A switch on rack rails must stop half out until a technician frees it. This part rides on the inner rail and does the stopping. Coordinates in mm: x along the inner rail, y toward the switch, z from mid-height.

- Seat: flat pad at y 20.25, x 178 to 194, 6.5 wide.
- Fixed teeth: z ±5.5 to ±7, tops at y 19.3, ramped on the way in. Their upright faces must be met by this part at x 280.
- Keep above y 16.3, since the rail floats 1 toward the surface below.
- A window in the inner rail, x 199 to 287, z ±10.9, gives room up to the switch at y 22.05.
- Freed by a thumb near x 236, with 10 N or less.
- Pull when stopped: 150 N.
- 50,000 a year; a few operations in a lifetime, indoors.

It has to be a spring and a tension link at once, so I choose a leaf of 0.8 mm stainless 301, held by two 2 mm rivets 9 mm apart.

From its root at x 196 the leaf slopes 1.7° away from the switch, which puts it at y 17.0 to 17.8 where it meets the teeth. The stem is 9 wide and passes between them with 1 mm a side. The head widens to 16, and its shoulders at x 280 hook behind both teeth.

To clear the tooth tops the shoulders rise 2.3 mm, or 3.3 with the rail floated out. With I = 9 × 0.8³/12 = 0.38 mm⁴ and the thumb 40 mm from the root, that takes about 3 to 4.5 N. The stop load pulls along the stem: 150/(6.9 × 0.8) = 27 MPa across a rivet hole.

A progressive die makes it, with the bend coined, because that angle sets the engagement.

CAD program (CadQuery, mm):

```python
"""Catch. A leaf with a cross head. The thumb presses its stem toward the switch, in front of the post."""

from math import cos, radians, sin, tan
import cadquery as cq

CORNER = 0.8  # of punched outlines
RACK_HOLES = 465.1
PEG_Y = 8.5
SWITCH_WIDTH = 438
TOOTH_END = 30
INNER_T = 1
INNER_FACE = PEG_Y + (RACK_HOLES - SWITCH_WIDTH) / 2
DRAW = 250
CATCH_T = 0.8
CATCH_STEM = 9
CATCH_HALF = 8
CATCH_HEAD = 5
CATCH_ANGLE = 1.7
PAD_X = 186
PAD_L = 16
PAD_H = 0.8
CATCH_ROOT, CATCH_Y = PAD_X + PAD_L / 2 + 2, INNER_FACE - INNER_T - PAD_H - CATCH_T / 2
CATCH_RIVETS = [(PAD_X - 4.5, 0), (PAD_X + 4.5, 0)]
CATCH_HOLE = 2.1

start, shoulder = PAD_X - PAD_L / 2 - 1, TOOTH_END + DRAW
end = shoulder + CATCH_HEAD

# The bent strip, seen along z
angle = radians(CATCH_ANGLE)
inner = 10 * CATCH_T  # inside radius of the bend
outer = inner + CATCH_T
bend_x = CATCH_ROOT - (inner + CATCH_T / 2) * tan(angle / 2)
bend_y = CATCH_Y - inner - CATCH_T / 2
end_y = CATCH_Y - (end - CATCH_ROOT) * tan(angle)
dx, dy = CATCH_T / 2 * sin(angle), CATCH_T / 2 * cos(angle)
strip = (
    cq.Workplane("XY")
    .moveTo(start, CATCH_Y + CATCH_T / 2)
    .lineTo(bend_x, CATCH_Y + CATCH_T / 2)
    .tangentArcPoint((bend_x + outer * sin(angle), bend_y + outer * cos(angle)), relative=False)
    .lineTo(end + dx, end_y + dy)
    .lineTo(end - dx, end_y - dy)
    .lineTo(bend_x + inner * sin(angle), bend_y + inner * cos(angle))
    .tangentArcPoint((bend_x, bend_y + inner), relative=False)
    .lineTo(start, CATCH_Y - CATCH_T / 2)
    .close()
    .extrude(CATCH_HALF, both=True)
)

# The punched outline, symmetric about mid-height
half = [(start, CATCH_STEM / 2), (shoulder, CATCH_STEM / 2), (shoulder, CATCH_HALF), (end - 0.1, CATCH_HALF)]
outline = (
    cq.Workplane("XZ", origin=(0, INNER_FACE, 0))
    .polyline(half + [(x, -z) for x, z in reversed(half)])
    .close()
    .extrude(INNER_FACE)
    .edges("|Y").edges("<<X[1]").fillet(0.5)
    .edges("|Y").edges("<X").fillet(1.5)
    .edges("|Y").edges(">X").fillet(CORNER)
)

rivet_holes = (
    cq.Workplane("XZ", origin=(0, INNER_FACE, 0))
    .pushPoints(CATCH_RIVETS)
    .circle(CATCH_HOLE / 2)
    .extrude(INNER_FACE)
)

result = strip.intersect(outline).cut(rivet_holes)
```
